The drive-end shield joins a servomotor to a gear housing, carries the rotor's front bearing and keeps the oil out of the motor. 3,000 a year.

Datum: the gasket face toward the gears, on the motor axis, z toward the motor. The housing has a 115 mm recess, 2.5 deep, and four M6 on a 100 circle at 45 degrees. The motor's body, bore 63, starts at z = 8.5; four M4 tie screws arrive at x ±31, y ±17.5, and need 9 mm of thread. A 60 x 1.5 O-ring seals that joint. The bearing, 40 x 12, starts at z = 10.5 behind a 2 mm wave washer; a 30 x 7 lip seal starts at 0. Three M10 x 1 oil holes lie at radius 47.5, at 20, 180 and 270 degrees. A gear turns 7 mm in front; its shaft, 29 mm below the axis, carries a 25 mm nut that comes within 2 mm and ends 1 mm in front. Stay below z = 25 and 125 mm diameter. The bearing brings 1 kN radially, and gear centres depend on this part.

Two spigots, a bearing seat and a seal seat must share one axis, so I die cast A380 close to shape and turn those faces.

The front spigot is 114.94 mm, only 0.06 mm under its recess, because it alone sets the gears' centre distance. The rear one is 62.94 mm and carries the O-ring's groove. The rim is 120 mm across and stays 0.2 mm off the housing, so the gasket face meets metal first.

The web is 5 mm thick. A 48 mm hub rises to z = 23 round the 40.02 mm bearing seat, with a wall of about 4 mm. The tie screws' threads are 9.2 mm deep and would break through the web, so closed bosses stand 4.1 mm out on the gear side, 2.9 mm clear of the gear. Bosses also thicken the oil holes. Two notches in the rim take a pry bar, since the spigot fits closely. Cut right through the rim's 5.8 mm, they would leave the bar nothing to lift, so they open toward the gears only, 2.5 mm deep from the rim's front face, and 3.3 mm of rim stays behind the bar.

The model, in build123d:

```python
"""Flange shield."""

import math
from functools import cache
from build123d import *

STOCK = 0.5  # on die-cast faces that are machined
DRAFT = 1.5
WALL = 4
LEAD_IN = 0.5
MOTOR_SLIP = 0.06
FLANGE_SLIP = 0.06
THREADS = {2.5: (0.45, 2.05), 3: (0.5, 2.5), 4: (0.7, 3.3), 6: (1, 5), 8: (1.25, 6.8), 10: (1, 9), 15: (1, 14)}  # pitch, tap drill; M10 and M15 are fine
CLEARANCE = {2.5: 2.9, 3: 3.4, 4: 4.5, 6: 6.6, 8: 9, 10: 10.5}
DRILL_POINT = 140
FLANGE_D, FLANGE_Y, FLANGE_BACK_Y = 120, 115, 121
SPIGOT_D = 115
SPIGOT_L = 2.5
FLANGE_PCD = 100
FLANGE_LUG_W = 16.6
FLANGE_SEAM = 0.2
FLANGE_ANGLES = (45, 135, 225, 315)
FRONT_BEARING, FRONT_BEARING_Y = (17, 40, 12), 123  # 6203, floating
MOTOR_SEAL = (17, 30, 7)
WAVE_HIGH = 2
TIES = [(sx * 31, sy * 17.5) for sx in (-1, 1) for sy in (-1, 1)]  # four M4
TIE_THREAD = 9.2
TIE_BOSS_D = 9
STATOR_D = 63
MOTOR_SPIGOT_L = 6
O_GROOVE = (60.6, 2.15)
O_GROOVE_AT = 2
SHIELD_FACE_Y = FLANGE_Y - SPIGOT_L
SHIELD_HUB_D, SHIELD_HUB_Y, SHIELD_NOSE_D, SHIELD_LAND_R, SHIELD_FACE_R = 48, 135.5, 38, 53, 41.2
PRY_ANGLE, PRY_W, PRY_DEPTH = 138, 4, 2.5
OIL_PLUG_R, OIL_PLUG_ANGLES, OIL_PLUG_D, OIL_BOSS_D = 47.5, (180, 270, 20), 10, 16  # level plug at 0.3 litre, the bell's drain, and the breather's filling hole
BASE = (Align.CENTER, Align.CENTER, Align.MIN)


def polar(radius, angle):
    return radius * math.cos(math.radians(angle)), radius * math.sin(math.radians(angle))


def lean(length, angle=DRAFT):
    return length * math.tan(math.radians(angle))


def contour(start, *steps, datum=0):
    """Corners (radius, z) of a turned surface. A step is its diameter, its end, and the chamfers at its start and end (negative in a bore)."""
    points = []
    for d, end, first, last in steps:
        points += [(d / 2 - first, start), (d / 2, start + abs(first))] if first else [(d / 2, start)]
        points += [(d / 2, end - abs(last)), (d / 2 - last, end)] if last else [(d / 2, end)]
        start = end
    return list(dict.fromkeys((round(r, 9), round(z - datum, 9)) for r, z in points))


def half_section(outside, inside=None):
    """The face that is revolved about z."""
    inside = inside or [(0, outside[0][1]), (0, outside[-1][1])]
    with BuildSketch(Plane.XZ) as section:
        Polygon(*outside, *inside[::-1], align=None)
    return section.sketch


def ring(bore, outside, width, z=0):
    with BuildPart() as part:
        with Locations((0, 0, z)):
            Cylinder(outside / 2, width, align=BASE)
            Cylinder(bore / 2, width, align=BASE, mode=Mode.SUBTRACT)
    return part.part


def drill_point(d):
    return lean(d / 2, 90 - DRILL_POINT / 2)


def drill_depth(size, thread):
    return thread + 2 * THREADS[size][0]


@cache
def tapped_hole(size, thread):
    """A blind tapped hole down from z = 0, with its drilled run-out and point."""
    core, deep = THREADS[size][1] / 2, drill_depth(size, thread)
    with BuildPart() as hole:
        with BuildSketch(Plane.XZ):
            Polygon((0, 0), (0, -deep - drill_point(2 * core)), (core, -deep), (core, -thread), (size / 2, -thread), (size / 2, 0), align=None)
        revolve(axis=Axis.Z)
    return hole.part


FLANGE_SCREWS = [polar(FLANGE_PCD / 2, angle) for angle in FLANGE_ANGLES]
SHIELD_T = FLANGE_BACK_Y - SHIELD_FACE_Y
SHIELD_WEB = SHIELD_T - WALL - 1
SHIELD_FLOOR_Z = FRONT_BEARING_Y - WAVE_HIGH - SHIELD_FACE_Y
SHIELD_HUB_Z = SHIELD_HUB_Y - SHIELD_FACE_Y
SHIELD_INSIDE = contour(0, (MOTOR_SEAL[1], MOTOR_SEAL[2], -LEAD_IN, 0), (MOTOR_SEAL[1] - 3, SHIELD_FLOOR_Z, 0, 0), (FRONT_BEARING[1] + 0.02, SHIELD_HUB_Z, 0, -LEAD_IN))
SHIELD_BACK = contour(SHIELD_T, (STATOR_D - MOTOR_SLIP, SHIELD_T + MOTOR_SPIGOT_L, 0, LEAD_IN))
SHIELD_RIM_Z = SPIGOT_L + FLANGE_SEAM
SHIELD_FRONT = contour(0, (SPIGOT_D - FLANGE_SLIP, SHIELD_RIM_Z, 0.3, 0))
OIL_PLUGS = [polar(OIL_PLUG_R, angle) for angle in OIL_PLUG_ANGLES]


@cache
def flange_shield_casting():
    """The drive-end shield as it leaves the die; z = 0 is its gasket face."""
    rim, back, spigot = FLANGE_D / 2, SHIELD_T + STOCK, SHIELD_T + MOTOR_SPIGOT_L
    with BuildPart() as casting:
        with BuildSketch(Plane.XZ):
            outside = [(SHIELD_NOSE_D / 2, 0), (SHIELD_NOSE_D / 2 + 0.5, SHIELD_WEB - 1), (SHIELD_NOSE_D / 2 + 1.5, SHIELD_WEB), (SHIELD_LAND_R - 1.5, SHIELD_WEB), (SHIELD_LAND_R - 0.5, SHIELD_WEB - 1), (SHIELD_LAND_R, -STOCK),
                       (SPIGOT_D / 2 + 0.3, -STOCK), (SPIGOT_D / 2 + 0.5, SPIGOT_L - STOCK), (rim, SPIGOT_L - STOCK), (rim - lean(SHIELD_T - SPIGOT_L), back - 1), (rim - 0.8, back),
                       (STATOR_D / 2 + 0.6, back), (STATOR_D / 2 + 0.3, spigot + STOCK), (STATOR_D / 2 - 3.6, spigot + STOCK), (STATOR_D / 2 - 4, back + 1), (STATOR_D / 2 - 5, back),
                       (SHIELD_HUB_D / 2 + 1, back), (SHIELD_HUB_D / 2 + 0.1, back + 1), (SHIELD_HUB_D / 2 - 0.4, SHIELD_HUB_Z)]
            inside = [(FRONT_BEARING[1] / 2 - 0.3, SHIELD_HUB_Z), (FRONT_BEARING[1] / 2 - 0.8, SHIELD_FLOOR_Z + STOCK), (MOTOR_SEAL[1] / 2 - 1.8, SHIELD_FLOOR_Z + STOCK),
                      (MOTOR_SEAL[1] / 2 - 2, MOTOR_SEAL[2] - STOCK), (MOTOR_SEAL[1] / 2 - 0.7, MOTOR_SEAL[2] - STOCK), (MOTOR_SEAL[1] / 2 - 0.3, 0)]
            Polygon(*outside, *inside, align=None)
        revolve(axis=Axis.Z)
        for spots, d, z in ((FLANGE_SCREWS, FLANGE_LUG_W, -STOCK), (OIL_PLUGS, OIL_BOSS_D, STOCK), (TIES, TIE_BOSS_D, SHIELD_T - drill_depth(4, TIE_THREAD) - 2)):
            with Locations(*[(*at, z) for at in spots]):
                Cone(d / 2, d / 2 + lean(SHIELD_WEB + 1 - z, 3), SHIELD_WEB + 1 - z, align=BASE)
        for spots, d in ((FLANGE_SCREWS, CLEARANCE[6] - 0.7), (OIL_PLUGS, OIL_PLUG_D - 1.7)):
            with Locations(*[(*at, -1) for at in spots]):
                Cone(d / 2 - lean(back + 2), d / 2, back + 2, align=BASE, mode=Mode.SUBTRACT)
        with BuildSketch(Plane.XY.offset(SHIELD_RIM_Z + PRY_DEPTH)):  # notches for a pry bar, open toward the gears only, so that it has rim to lift
            with PolarLocations(rim, 2, start_angle=PRY_ANGLE):
                RectangleRounded(4, PRY_W, 1)
        extrude(amount=SHIELD_RIM_Z + PRY_DEPTH + 1, dir=(0, 0, -1), taper=-3, mode=Mode.SUBTRACT)
    return casting.part


far, spigot = FLANGE_D, SHIELD_T + MOTOR_SPIGOT_L
with BuildPart() as shield:
    add(flange_shield_casting())
    revolve(half_section(SHIELD_INSIDE), axis=Axis.Z, mode=Mode.SUBTRACT)  # seal and bearing seats
    with BuildSketch(Plane.XZ):  # turned faces and spigots
        Polygon((SHIELD_FACE_R, 0), *SHIELD_FRONT, (far, SHIELD_RIM_Z), (far, -1), (SHIELD_FACE_R, -1), align=None)
        Polygon((far, SHIELD_T), *SHIELD_BACK, (SHIELD_HUB_D / 2 + 2, spigot), (SHIELD_HUB_D / 2 + 2, spigot + 1), (far, spigot + 1), align=None)
    revolve(axis=Axis.Z, mode=Mode.SUBTRACT)
    add(ring(O_GROOVE[0], STATOR_D + 1, O_GROOVE[1], SHIELD_T + O_GROOVE_AT), mode=Mode.SUBTRACT)
    for spots, d in ((FLANGE_SCREWS, CLEARANCE[6]), (OIL_PLUGS, OIL_PLUG_D)):
        with Locations(*spots):
            Cylinder(d / 2, SHIELD_T, align=BASE, mode=Mode.SUBTRACT)
    with Locations(*[(*at, SHIELD_T) for at in TIES]):
        add(tapped_hole(4, TIE_THREAD), mode=Mode.SUBTRACT)

result = shield.part
```
